Each end of a paste conveyor needs a removable closure with a port. One port takes the outlet hose and the other is plugged. I want one design for both ends.

Datum: the end plate's outer face and the bore axis. The bore is 58 mm, at least 11.5 mm long, with a 1 mm chamfer at its mouth. The plate has four M4 threads at ±28.5 mm both ways. The port is G1/2 for a hose tail with 12 mm of thread or a plug with 14 mm. It should lie low and to the rear, at both ends, so that the paste drains toward it. A bracket on one plate starts 47 mm below the axis.

The paste reaches 60 kPa. It is sticky, and the closure comes off for cleaning, so it must be possible to free it without prying. 10 a year.

The closure is a round plug with a flange, so I turn it from 6061 and drill and thread it afterwards.

The flange is 92 mm across and 4 mm thick, and passes the bracket by 1 mm. The plug is 57.9 mm across and 10 mm long. Its groove, 54.6 mm in diameter, leaves 1.7 mm for a 2 mm O-ring, a 15% squeeze.

Flange and plug together give 14 mm for the G1/2 thread, all that the longer plug needs. The port sits 10.5 mm off the axis in both directions. That leaves 2 mm between thread and O-ring groove. The screws lie on a square, so the same cap turned by 90° puts its port low and to the rear at the other end.

At 60 kPa the thrust is 2,642 × 0.06 = 160 N, or 40 N a screw. Two M4 threads in the flange let two of the cap's own screws jack it out of dried paste.

The model, in CadQuery:

```python
"""End cap."""

import cadquery as cq

CLEAR = {3: 3.4, 4: 4.5, 5: 5.5}
COUNTERSINK = {4: 9, 5: 11.2}
G12_D = 20.96
LEAD_IN = 0.5
BORE = 58
CAP_D, CAP_T, CAP_PLUG, CAP_PLAY = 92, 4, 10, 0.1
CAP_SCREWS = [(x, y) for x in (-28.5, 28.5) for y in (-28.5, 28.5)]
CAP_GROOVE_D, CAP_GROOVE_W, CAP_GROOVE_AT = 54.6, 2.8, 5
CAP_JACKS = [(x, 0) for x in (-40, 40)]  # two of the cap's own screws jack it out
OUTLET_AT = 10.5


# The port takes the outlet at the right end and a plug at the left; the cap comes off to put in dry powder and to clean
plug, g0, g1 = (BORE - CAP_PLAY) / 2, CAP_GROOVE_AT - CAP_GROOVE_W / 2, CAP_GROOVE_AT + CAP_GROOVE_W / 2
result = (
    cq.Workplane("XZ")
    .polyline([(0, -CAP_T), (CAP_D / 2 - LEAD_IN, -CAP_T), (CAP_D / 2, LEAD_IN - CAP_T), (CAP_D / 2, 0), (plug, 0), (plug, g0), (CAP_GROOVE_D / 2, g0),
               (CAP_GROOVE_D / 2, g1), (plug, g1), (plug, CAP_PLUG - 1), (plug - 1, CAP_PLUG), (0, CAP_PLUG)])
    .close()
    .revolve(360, (0, 0, 0), (0, 1, 0))
    .faces("<Z").workplane(origin=(0, 0, -CAP_T))
    .pushPoints(CAP_SCREWS)
    .cskHole(CLEAR[4], COUNTERSINK[4], 90, depth=CAP_T)
    .copyWorkplane(cq.Workplane("XY", origin=(0, 0, CAP_PLUG)))
    .pushPoints(CAP_JACKS)
    .hole(4)
    .pushPoints([(OUTLET_AT, -OUTLET_AT)])
    .hole(G12_D)
)
```
